This is the end wall of a helium compressor's cabinet, where hoses and water connect. Sizes are in mm from its centreline (x) and lower edge (z), seen from outside.

- Base tray: its front skirt lies behind the wall, with M5 threads at x ±60 and ±180, z 10. Its side skirts, 442 across, start 6 behind the wall and reach z 25.
- Cover: 447 wide inside, underside of its top at z 397.5. Its M5 screws enter from both sides, 12 behind the wall's outer face, at z 60 and 340. It must lift off without rubbing.
- Helium couplings, 25.4 thread: x 58.5 and 151.5, z 316.
- Water ports, G1/2: x 15 and 70, z 49.5.
- Exchanger brackets, M6: x 15 and 70, z 103.5 and 193.5. The exchanger is already brazed to its pipes.
- Earth: the cabinet holds 230 V mains. A wire from the tray ends on an M5 weld stud on the wall's inner face, x -140, z 82.
- Indoor use; 150 a year; no dedicated tool over £2,000.

The tooling limit rules out a press die, so I laser cut the panel from 1.52 mm DC01 and fold it, with inside radii of one thickness. Powder coat suits an occupied room, but it insulates the wall from the tray. The earth stud, which the program leaves out, is therefore welded on before coating and masked.

The top and side edges turn inward by 22 mm. This stiffens the sheet and gives the cover's screws a face to enter; four 7 mm holes there take M5 rivet nuts with 2 mm heads. The side flanges start 26.6 mm above the lower edge, because lower down they would strike the tray's side skirts. Below them the sheet stays flat and full width over the tray's front skirt.

At 442 mm wide and 395 mm high, the panel leaves 2.5 mm to the cover at the sides and top, so the coat is not scraped. The rivet nuts' heads take up 2 mm of the gap at the sides, so the screws can bend the cover in by no more than 0.5 mm. Heads that filled the gap would rub as it lifts.

The coupling holes are 26 mm, 0.3 mm clear all round. The water holes are 22 mm. The bracket holes are 7.5 mm for M6, since the brazed pipes have already fixed where the exchanger stands.

CAD program (CadQuery, mm):

```python
"""Connection panel."""

import math

import cadquery as cq

THIN = 1.52
CLEAR = {3: 3.4, 4: 4.5, 5: 5.5, 6: 6.6, 8: 8.5}
WIDE_CLEAR = {4: 5.5, 5: 6.5, 6: 7.5}  # across bends and on weldments
UNEF = (25.4, 1.27)
WIDTH, HEIGHT = 450, 399
DEPTH = 500
SKIRT_Z = 48  # lower edge of cover and panels
TOP_Z = SKIRT_Z + HEIGHT
FACE_Y = DEPTH / 2
SEAM = 2.5  # between cover and panels
PANEL_X, PANEL_TOP = WIDTH / 2 - THIN - SEAM, TOP_Z - THIN - SEAM
FLANGE = 22
RELIEF_Z, RELIEF = SKIRT_Z + 25, 1.6
PANEL_SCREW_XS, PANEL_SCREW_Z = (-180, -60, 60, 180), SKIRT_Z + 10
COVER_SCREW_Y, COVER_SCREW_ZS = FACE_Y - 12, (SKIRT_Z + 60, SKIRT_Z + 340)
SPACER_NUT_HOLE = 7
HELIUM_Z, RETURN_X, SUPPLY_X = SKIRT_Z + 316, 58.5, 151.5
WATER_Z, WATER_OUT_X, WATER_IN_X = SKIRT_Z + 49.5, 15, 70
COOLER_Z = SKIRT_Z + 148.5
BRACKET_PITCH = 90

PANEL_SCREWS = [(x, PANEL_SCREW_Z) for x in PANEL_SCREW_XS]
SPACER_NUTS = [(-COVER_SCREW_Y, z) for z in COVER_SCREW_ZS]
BRACKET_SCREWS = [(x, COOLER_Z + s * BRACKET_PITCH / 2) for x in (WATER_OUT_X, WATER_IN_X) for s in (-1, 1)]
WATER_PORTS = [(x, WATER_Z) for x in (WATER_OUT_X, WATER_IN_X)]
HELIUM_PORTS = [(x, HELIUM_Z) for x in (RETURN_X, SUPPLY_X)]


def fold(middle, length, out, way, t, depth):
    """A flange, depth over all, folded toward way. The bend begins on the outer face, on a line about middle, where the sheet runs on toward out."""
    c = math.sqrt(0.5)
    return (
        cq.Workplane(cq.Plane(middle, out, cq.Vector(out).cross(cq.Vector(way))))
        .moveTo(0, 0)
        .threePointArc((2 * t * c, 2 * t * (1 - c)), (2 * t, 2 * t))
        .lineTo(2 * t, depth)
        .lineTo(t, depth)
        .lineTo(t, 2 * t)
        .threePointArc((t * c, t * (2 - c)), (0, t))
        .close()
        .extrude(length / 2, both=True)
    )


x, y, top, inward = PANEL_X - 2 * THIN, -FACE_Y, PANEL_TOP - 2 * THIN, (0, 1, 0)
side_z = RELIEF_Z + RELIEF

# The folded blank
sheet = cq.Workplane("XY", origin=(0, y, SKIRT_Z))
panel = sheet.box(2 * x, THIN, top - SKIRT_Z, centered=(True, False, False))
panel = panel.union(sheet.box(2 * PANEL_X, THIN, RELIEF_Z - SKIRT_Z, centered=(True, False, False)))
panel = panel.union(fold((0, y, top), 2 * x, (0, 0, 1), inward, THIN, FLANGE))
for s in (-1, 1):
    panel = panel.union(fold((s * x, y, (side_z + top) / 2), top - side_z, (s, 0, 0), inward, THIN, FLANGE))

# Holes through the face
for places, d in (
    (PANEL_SCREWS, CLEAR[5]),
    (HELIUM_PORTS, UNEF[0] + 0.6),
    (WATER_PORTS, 22),
    (BRACKET_SCREWS, WIDE_CLEAR[6]),
):
    panel = panel.cut(cq.Workplane("XZ", origin=(0, y, 0)).pushPoints(places).circle(d / 2).extrude(2 * THIN, both=True))

# Holes through both side flanges
panel = panel.cut(cq.Workplane("YZ").pushPoints(SPACER_NUTS).circle(SPACER_NUT_HOLE / 2).extrude(WIDTH / 2, both=True))

result = panel
```
